- Guides the right leg of a rover's sliding bumper, stops it, and holds the switch that it trips.
- Datum: centre line, right negative; y aft from the cover's front edge; z from the floor.
- Chassis plate: underside z 47, side edge x −77; M3 screws from above at (−58.5, 15.5), (−68, 9.5).
- Cover's skirt: from y 0 aft, outer face x −79.5, lower edge z 48; the arm carries its line down outside the plate's edge.
- Leg: 6.5 across, axis x −73.6, z 35.5; shoulder at y −11 moves back 4; behind it a 4.5 stem and a 4.2 spring that ends at y 6.
- A separate block closes the guide's outer half from y −18.3 to −11.3; two 1.6 screws, 4.3 outboard and 3.9 above and below the axis.
- Switch: 19.8 x 10.2 x 6.4, middle x −59, z 34.9, front y −18.3; holes 9.5 apart at y −11; must shift 0.3 forward, 1 back.
- Inner face x −51: M2 bolts at y −15.8, z 26.7 and 44.3.
- Load: 90 N aft on the shoulder. 10 a year.

The arm joins a stepped bore, a switch pocket and a mounting foot that face three ways, so I have it printed in PA12 powder. It lies on its outer face, with the layers along rail and post, and is painted.

The bore is 7.1 mm for the leg and steps to 5.1 for the stem at y −7. That step is the stop. The leg bears there on a ring of π/4 x (6.5² − 5.1²) = 12.8 mm², so 90 N gives 7 MPa. The bending of the post above it is still to be tested.

The outer half of the guide is cut away at the front, so that the leg can go in before its block closes it. The switch lies on a 4 mm bed. Slots for its screws allow the shift that sets the trip point, and channels hold their nuts. The foot is 5.6 mm deep to take two M3 inserts.

CAD program (CadQuery, mm):

```python
"""Right bumper arm."""

import math
import cadquery as cq

M2_CLEAR = 2.4
M3_INSERT = 4
INSERT_DEPTH = 5.6
PLAY, LEAD_IN = 0.25, 0.3  # seam between printed shells; chamfer of bores
DECK_PLAY = 0.4
HEX_PLAY = 0.3
DECK, DECK_T = 50, 3
UNDER = DECK - DECK_T
DECK_HALF = 77
WALL = 2
HALF = 79.5
SKIRT_Z = 48
BAR_D, BAR_Z, BAR_X = 6.5, 35.5, 73.6
TRAVEL, GUIDE_PLAY, GUIDE_WALL = 4, 0.6, 1.2  # the play lets one leg go home alone
LEG_END = -11
STEM_D = 4.5
SPRING_SEAT = 6
ARM_FRONT, ARM_BACK, ARM_INNER, POST_BACK, POST_R = -18.3, -8.1, 70, 8, 5
ARM_H = 11
ARM_LOW, ARM_TOP = BAR_Z - ARM_H / 2, BAR_Z + ARM_H / 2
BLOCK_L, BLOCK_BOLT = 7, (4.3, 3.9)  # outward and up from the leg: a 5 mm nut driver passes the bar
BLOCK_PILOT = 1.3
BLOCK_PILOT_L = 6
FLANGE_X, FLANGE_T, FLANGE_R = 51, 3, 2.5
PLATE_BOLT_Y = -15.8
PLATE_BOLT_Z = 8.8
SOCKET_ROOM = 6.3
PLATE_H = 22.8
ARM_FOOT = [(54, POST_R), (DECK_HALF, POST_R), (DECK_HALF, POST_BACK), (65, 20), (54, 20)]
ARM_SCREWS = [(58.5, 15.5), (68, 9.5)]
SWITCH_X, SWITCH, SWITCH_HOLES, SWITCH_HOLE_Y = 59, (19.8, 10.2, 6.4), 9.5, 7.3  # the 20 x 10 subminiature case
SWITCH_Z, SWITCH_PLAY = 34.9, 0.4
SWITCH_SCREW, SWITCH_SLOT = 12, (-0.3, 1)  # the slots set the trip point, at 2.4 of the bar's travel
M2_NUT = (4, 1.6)
SWITCH_PAD_Z = SWITCH_Z + SWITCH[2] / 2 + M2_NUT[1] - SWITCH_SCREW
SIDES = (1, -1)


def slab(x, y, z):
    """A box between two values on each axis."""
    return cq.Workplane(origin=(min(x), min(y), min(z))).box(
        abs(x[1] - x[0]), abs(y[1] - y[0]), abs(z[1] - z[0]), centered=False)


def ahead(x, y, z):
    """A plane that looks forward, with its y up."""
    return cq.Workplane("XZ", origin=(x, y, z))


SWITCH_BOLTS = [(SWITCH_X + k * SWITCH_HOLES / 2, ARM_FRONT + SWITCH_HOLE_Y) for k in SIDES]


def make_left_arm():
    outer, low = FLANGE_X + FLANGE_T, SWITCH_Z - PLATE_H / 2
    guide_r, switch_top, (fore, aft) = (BAR_D + GUIDE_PLAY) / 2, SWITCH_Z + SWITCH[2] / 2, SWITCH_SLOT
    slots = [(x, y + (fore + aft) / 2) for x, y in SWITCH_BOLTS]

    # switch carrier with its flange
    arm = (
        ahead(0, ARM_BACK, 0)
        .polyline([(FLANGE_X, low), (outer, low), (outer, ARM_LOW), (HALF, ARM_LOW), (HALF, ARM_TOP),
                   (outer, ARM_TOP), (outer, UNDER), (FLANGE_X, UNDER)])
        .close()
        .extrude(ARM_BACK - ARM_FRONT)
        .edges("|Y")
        .edges(cq.selectors.BoxSelector((outer - 1, ARM_FRONT, ARM_LOW - 1), (outer + 1, ARM_BACK, ARM_TOP + 1)))
        .fillet(FLANGE_R)
    )
    arm = arm.cut(slab((FLANGE_X, outer + FLANGE_R), (2 * PLATE_BOLT_Y - ARM_FRONT, ARM_BACK), (low, ARM_LOW)))
    # bed of the switch
    arm = arm.union(slab((FLANGE_X, ARM_INNER), (2 * PLATE_BOLT_Y - ARM_FRONT, ARM_BACK + aft),
                         (SWITCH_PAD_Z, SWITCH_Z - SWITCH[2] / 2)))
    # gusset from the bed to the rail
    arm = arm.union(
        cq.Workplane("XY", origin=(0, 0, SWITCH_PAD_Z))
        .polyline([(SWITCH_X + 3, ARM_BACK), (ARM_INNER + 1, ARM_BACK), (ARM_INNER + 1, 1)])
        .close()
        .extrude(switch_top - SWITCH[2] - SWITCH_PAD_Z)
    )
    # rail and post
    arm = arm.union(
        cq.Workplane("YZ", origin=(ARM_INNER, 0, 0))
        .polyline([(ARM_BACK, ARM_LOW), (POST_BACK, ARM_LOW), (POST_BACK, UNDER), (POST_R, UNDER),
                   (POST_R, ARM_TOP), (ARM_BACK, ARM_TOP)])
        .close()
        .extrude(HALF - ARM_INNER)
        .edges("|X")
        .edges(cq.selectors.NearestToPointSelector((ARM_INNER, POST_R, ARM_TOP)))
        .fillet(POST_R)
    )
    # carries the line of the skirt down
    arm = arm.union(slab((DECK_HALF + DECK_PLAY, HALF), (0, POST_BACK), (ARM_TOP, SKIRT_Z - PLAY)))
    # wall round the guide's end
    arm = arm.union(
        ahead(BAR_X, ARM_BACK, BAR_Z)
        .circle(guide_r + GUIDE_WALL)
        .extrude(-(LEG_END + TRAVEL + WALL - ARM_BACK))
    )
    top = cq.Workplane("XY", origin=(0, 0, UNDER))
    arm = arm.union(top.polyline(ARM_FOOT).close().extrude(-INSERT_DEPTH))
    arm = (
        arm.copyWorkplane(cq.Workplane("XY", origin=(0, 0, UNDER)))
        .pushPoints(ARM_SCREWS)
        .cskHole(M3_INSERT, M3_INSERT + 2 * LEAD_IN, 90, INSERT_DEPTH)
    )
    # seat of the end block
    arm = arm.cut(slab((BAR_X, HALF), (ARM_FRONT, ARM_FRONT + BLOCK_L), (ARM_LOW, ARM_TOP)))

    # bore of the guide and the stem, with a lead-in, and room for the bar's bend
    stem_r = (STEM_D + GUIDE_PLAY) / 2
    guide_l, stem_l = LEG_END + TRAVEL - ARM_FRONT, SPRING_SEAT - ARM_FRONT
    arm = arm.cut(
        cq.Workplane("XY", origin=(BAR_X, ARM_FRONT, BAR_Z))
        .polyline([(0, 0), (guide_r + 0.4, 0), (guide_r, 2), (guide_r, guide_l),
                   (stem_r, guide_l), (stem_r, stem_l), (0, stem_l)])
        .close()
        .revolve(360, (0, 0, 0), (0, 1, 0))
    )
    arm = (
        arm.copyWorkplane(ahead(BAR_X, ARM_FRONT + BLOCK_L, BAR_Z))
        .pushPoints([(BLOCK_BOLT[0], s * BLOCK_BOLT[1]) for s in SIDES])
        .hole(BLOCK_PILOT, BLOCK_PILOT_L)
    )

    arm = arm.cut(slab((FLANGE_X, SWITCH_X + SWITCH[0] / 2 + PLAY), (ARM_FRONT, ARM_BACK),
                       (switch_top - SWITCH[2], switch_top + SWITCH_PLAY)))
    arm = arm.cut(
        cq.Workplane("XY", origin=(0, 0, switch_top))
        .pushPoints(slots)
        .slot2D(aft - fore + M2_CLEAR, M2_CLEAR, 90)
        .extrude(SWITCH_PAD_Z - switch_top)
    )
    for x, y in SWITCH_BOLTS:  # channels that keep the nuts from turning
        half = (M2_NUT[0] + HEX_PLAY) / 2
        arm = arm.cut(slab((x - half, x + half), (y + fore - half / math.cos(math.pi / 6), ARM_BACK),
                           (switch_top, switch_top + M2_NUT[1] + 0.5)))

    plate_bolts = [(PLATE_BOLT_Y, BAR_Z + s * PLATE_BOLT_Z) for s in SIDES]
    flange = cq.Workplane("YZ", origin=(outer, 0, 0))
    arm = arm.cut(flange.pushPoints(plate_bolts).circle(M2_CLEAR / 2).extrude(-FLANGE_T))
    # spot faces, with room for the nut driver
    spots = cq.Workplane("YZ", origin=(outer, 0, 0)).pushPoints(plate_bolts).circle(SOCKET_ROOM / 2).extrude(14)
    return arm.cut(spots)


left = make_left_arm()
result = left.mirror("YZ")
```
